Design the case of an outdoor transmitter that sits on a probe. The origin is where the window's axis (z, forward) crosses the probe's (y, up).

- Probe: a steel plug enters from y -78, 35.94 mm across for 7.5 mm, then 34.94 mm to 26 mm deep, with an O-ring of 2 mm cord on a 32 mm floor, 17 mm in. An M8 x 12 screw at y -70.5 locks it at a radius of 14 mm.
- Cover: seats at z 38; its spigot is 14 mm long, with an O-ring on a 99.7 mm floor, then M102 x 1.5 thread.
- Two M20 x 1.5 glands point to -x at y ±21, z 12; washers 25 mm.
- Inside: a carrier on three 4.2 mm tapping screws at (±32, 12) and (0, -34), z -20; a board earthed by another at (-22, -25), z -10.
- M4 earth screws inside and out, on bare metal.
- IP67, -40 to 60 °C; 150 N sideways, 10 N m at the neck.
- 3,000 yearly.

So many seats on one closed shell, 3,000 times a year, call for a die casting in A380, machined only where something seals, screws or earths. Only the outside is powder coated.

The body is a cone of 108 mm at the mouth, with 3.5° of draft outside and 3° inside. Walls are about 4 mm, and 3.5 mm at the back. The outer wall is thinnest at the cover thread's relief, 1.8 mm.

The neck is 52 mm across, which gives the locking screw 8 mm of metal. Its bore steps from 36 to 35 mm, so the O-ring is squeezed only beyond the screw's hole. The mouth's 103 mm bore squeezes the cover's O-ring by 17%.

The gland bosses have faces of 28 mm for the 25 mm washers, and 12 mm of thread. Cast feet with cored holes take the tapping screws without drilling. One earth screw sits on a faced pad below the glands, the other on a rib between the entries.

The part in FreeCAD (millimetres):

```python
"""Housing."""

import math

import FreeCAD as App
import Part
from FreeCAD import Vector

NECK_Z = 379
AXIS_Z = 457
FINE_PITCH = 1.5
RELIEF = 3
NECK_D = 52
NECK_L = AXIS_Z - NECK_Z
NECK_SCREW_H = 7.5
NECK_SCREW_D = 8
NECK_SCREW_L = 12
NECK_BORE, NECK_STEP, NECK_SEAT, NECK_DEEP, NECK_THROAT = 36, 13, 35, 26, 33.5  # the O-ring passes the screw hole unsqueezed
NECK_LEAD_INS = [(NECK_BORE + 1.2, 0), (NECK_BORE, NECK_STEP)]
HOUSING_D, HOUSING_MOUTH, HOUSING_DRAFT = 108, 38, 3.5
BACK, BACK_R, BACK_LEAN, BACK_FILLET = 42, 85, 12, 5
ROOM_D, ROOM_DRAFT, BACK_WALL, STOCK = 99.4, 3, 3.5, 0.5
BOSS_D, BOSS_FACE, BOSS_YS, BOSS_Z, BOSS_DRAFT, BLEND = 28, 62, (21, -21), 12, 1, 1.5
GLAND_THREAD, GLAND_TAPPED = 20, 12  # M20 x 1.5 cable entries, EN 60423
PAD_W, PAD_H, PAD_FACE, PAD_Y = 9, 10, 32.5, -51.5
EARTH_SCREW = 4
EARTH_TAPPED = 10.5
EARTH_DRILL = 3.3
EARTH_DRILLED = 11.7
EARTH_CORED = 9
RIB_X, RIB_Z, RIB_W, RIB_DRAFT = -42, 13, 8, 1.2  # a rib between the entries takes the inner earth terminal
COVER_THREAD, SEAL_BORE, SEAL_L, MOUTH_DEEP = 102, 103, 6, 16  # M102 x 1.5
MOUTH_RELIEF = (COVER_THREAD + 0.3, HOUSING_MOUTH - MOUTH_DEEP, HOUSING_MOUTH - MOUTH_DEEP + RELIEF)
MOUTH_SEAT = [(SEAL_BORE + 1.4, HOUSING_MOUTH), (SEAL_BORE, HOUSING_MOUTH - 1.4), (SEAL_BORE, HOUSING_MOUTH - SEAL_L)]
FOOT_AT, FOOT_D, FOOT_HOLE, FOOT_DEEP = [(-32, 12), (32, 12), (0, -34)], 9, 3.8, 9  # cored for thread-forming screws
BOND_AT = (-22, -25)  # a taller foot earths the supply board
BEAD_D = 111
CARRIER_Z = -20
SUPPLY_Z = -10
X, Y, Z = Vector(1, 0, 0), Vector(0, 1, 0), Vector(0, 0, 1)


def turned(profile):
    """The solid of a closed (diameter, height) profile."""
    points = [Vector(d / 2, 0, z) for d, z in profile]
    return Part.Face(Part.makePolygon(points + points[:1])).revolve(Vector(0, 0, 0), Z, 360)


def narrowed(d, length, draft):
    return d - 2 * abs(length) * math.tan(math.radians(draft))


def drafted(d, start, end, draft):
    """A round solid of diameter d at start, which narrows toward end."""
    return turned([(0, start), (d, start), (narrowed(d, end - start, draft), end), (0, end)])


def outline(corners, r, z):
    """The wire that runs round the corners, counter-clockwise, at a distance r."""
    arcs = []
    for i, (x, y) in enumerate(corners):
        before, after = corners[i - 1], corners[(i + 1) % len(corners)]
        start = math.atan2(y - before[1], x - before[0]) - math.pi / 2
        end = math.atan2(after[1] - y, after[0] - x) - math.pi / 2
        if end < start:
            end += 2 * math.pi
        arcs.append(Part.ArcOfCircle(Part.Circle(Vector(x, y, z), Z, r), start, end))
    edges = []
    for i, arc in enumerate(arcs):
        following = arcs[(i + 1) % len(arcs)]
        edges += [arc.toShape(), Part.LineSegment(arc.EndPoint, following.StartPoint).toShape()]
    return Part.Wire(edges)


def drafted_outline(corners, d, start, end, draft):
    """A solid with corners of diameter d at start, which narrows toward end."""
    return Part.makeLoft([outline(corners, d / 2, start),
                          outline(corners, narrowed(d, end - start, draft) / 2, end)], True, True)


def counterbored(d, wide_d, wide_depth, depth):
    """A stepped hole, down from z = 0."""
    return turned([(0, 1), (wide_d, 1), (wide_d, -wide_depth), (d, -wide_depth), (d, -depth), (0, -depth)])


def placed(shape, place):
    return shape.transformed(place.toMatrix())


def meeting(shape, one, other):
    """The edges of shape where the surfaces of one and other meet."""
    def touches(solid, point):
        return min(shell.distToShape(point)[0] for shell in solid.Shells) < 0.01

    edges = []
    for e in shape.Edges:
        middle = Part.Vertex(e.valueAt((e.FirstParameter + e.LastParameter) / 2))
        if touches(one, middle) and touches(other, middle):
            edges.append(e)
    return edges


def cup(d, draft, inset):
    """The housing's outside, or its room: a cone that ends in a leaning barrel."""
    barrel = Part.makeCylinder(BACK_R - inset, 3 * d, Vector(0, 0, -1.5 * d))
    lean = App.Placement(Vector(0, 0, -BACK), App.Rotation(X, -BACK_LEAN))
    barrel = placed(barrel, lean * App.Placement(Vector(0, 0, BACK_R), App.Rotation(X, 90)))
    solid = drafted(d, HOUSING_MOUTH + STOCK, -2 * BACK, draft).common(barrel)
    return solid.makeFillet(BACK_FILLET - inset, [e for e in solid.Edges if e.BoundBox.ZMax < 0])


def at_boss(y):
    """On the sealing face of a cable entry, z outward."""
    return App.Placement(Vector(-BOSS_FACE, y, BOSS_Z), App.Rotation(Y, -90))


AT_NECK = App.Placement(Vector(0, -NECK_L, 0), App.Rotation(X, -90))  # on the neck's end, z inward
AT_PAD = App.Placement(Vector(-PAD_FACE, PAD_Y, 0), App.Rotation(Y, -90))  # on the earth pad, z outward
AT_RIB = App.Placement(Vector(RIB_X, 0, RIB_Z), App.Rotation())  # on the earth rib


def housing_outside():
    body = cup(HOUSING_D, HOUSING_DRAFT, 0)
    neck, boss = drafted(NECK_D, -STOCK, NECK_L / 2, 0), drafted(BOSS_D, STOCK, -BOSS_FACE / 2, -BOSS_DRAFT)
    branches = [placed(neck, AT_NECK), *[placed(boss, at_boss(y)) for y in BOSS_YS]]
    outside = body.fuse(branches)
    outside = outside.makeFillet(BLEND, meeting(outside, body, Part.makeCompound(branches)))
    w, h = PAD_W / 2 - 1, PAD_H / 2 - 1
    pad = drafted_outline([(-w, -h), (w, -h), (w, h), (-w, h)], 2, STOCK, STOCK + NECK_BORE / 2 - PAD_FACE, -2)
    return outside.fuse(placed(pad, AT_PAD))


def housing_cores():
    """What the die leaves hollow: the room, the neck's bore, the earth screw's pilot and the two cable entries."""
    room = cup(ROOM_D, ROOM_DRAFT, BACK_WALL)
    for places, top in ((FOOT_AT, CARRIER_Z), ([BOND_AT], SUPPLY_Z)):
        foot = drafted(FOOT_D, top, -BACK, -ROOM_DRAFT)
        feet = Part.makeCompound([foot.translated(Vector(x, y, 0)) for x, y in places])
        cored = room.cut(feet)
        room = cored.makeFillet(1, meeting(cored, room, feet))
        hole = drafted(FOOT_HOLE, top, top - FOOT_DEEP, 2)
        room = room.fuse([hole.translated(Vector(x, y, 0)) for x, y in places])
    # the earth rib: round at the screw, and out to the wall
    rib = drafted_outline([(RIB_X - 2 * RIB_W, 0), (RIB_X, 0)], RIB_W, RIB_Z, -BACK, -RIB_DRAFT)
    cored = room.cut(rib)
    room = cored.makeFillet(0.8, meeting(cored, room, rib))
    room = room.fuse(placed(drafted(EARTH_DRILL - 0.2, 0, -EARTH_CORED, 2), AT_RIB))
    neck = turned([(0, -STOCK), (NECK_BORE - STOCK, -STOCK), (NECK_THROAT, NECK_DEEP), (NECK_THROAT - 0.7, NECK_L / 2), (0, NECK_L / 2)])
    entry = drafted(GLAND_THREAD - FINE_PITCH - STOCK, STOCK, -BOSS_FACE / 2, ROOM_DRAFT)
    pilot = drafted(EARTH_DRILL - 0.2, STOCK, STOCK - EARTH_CORED, 2)
    return [room, placed(neck, AT_NECK), placed(pilot, AT_PAD), *[placed(entry, at_boss(y)) for y in BOSS_YS]]


def housing_cuts():
    """What is machined: the mouth, the neck, the cable entries and the earth terminals."""
    relief_d, relief_start, relief_end = MOUTH_RELIEF
    cuts = [turned([(0, HOUSING_MOUTH + 1), (BEAD_D, HOUSING_MOUTH + 1), (BEAD_D, HOUSING_MOUTH), *MOUTH_SEAT,
                    (COVER_THREAD, HOUSING_MOUTH - SEAL_L - 0.5), (COVER_THREAD, relief_end),
                    (relief_d, relief_end), (relief_d, relief_start), (0, relief_start)])]
    cuts += [placed(tool, AT_NECK) for tool in (
        Part.makeCylinder(NECK_D, 1, Vector(0, 0, -1)),
        Part.makeCylinder(NECK_BORE / 2, NECK_STEP),
        Part.makeCylinder(NECK_SEAT / 2, NECK_DEEP),
        *[drafted(d, depth, depth + 2, 30) for d, depth in NECK_LEAD_INS])]
    cuts.append(Part.makeCylinder(NECK_SCREW_D / 2, NECK_SCREW_L + 1,
                                  Vector(0, NECK_SCREW_H - NECK_L, NECK_D / 2 - NECK_SCREW_L)))
    for y in BOSS_YS:
        cuts.append(placed(Part.makeCylinder(BOSS_D / 2 + 1, 1), at_boss(y)))
        cuts.append(placed(counterbored(GLAND_THREAD - FINE_PITCH, GLAND_THREAD, GLAND_TAPPED, BOSS_FACE / 2), at_boss(y)))
    cuts.append(placed(Part.makeBox(PAD_W + 1, PAD_H + 1, 1, Vector(-(PAD_W + 1) / 2, -(PAD_H + 1) / 2, 0)), AT_PAD))
    for place in (AT_PAD, AT_RIB):
        cuts.append(placed(counterbored(EARTH_DRILL, EARTH_SCREW, EARTH_TAPPED, EARTH_DRILLED), place))
    return cuts


housing = housing_outside()
for tool in housing_cores() + housing_cuts():
    housing = housing.cut(tool)

result = housing
Part.show(result)
```
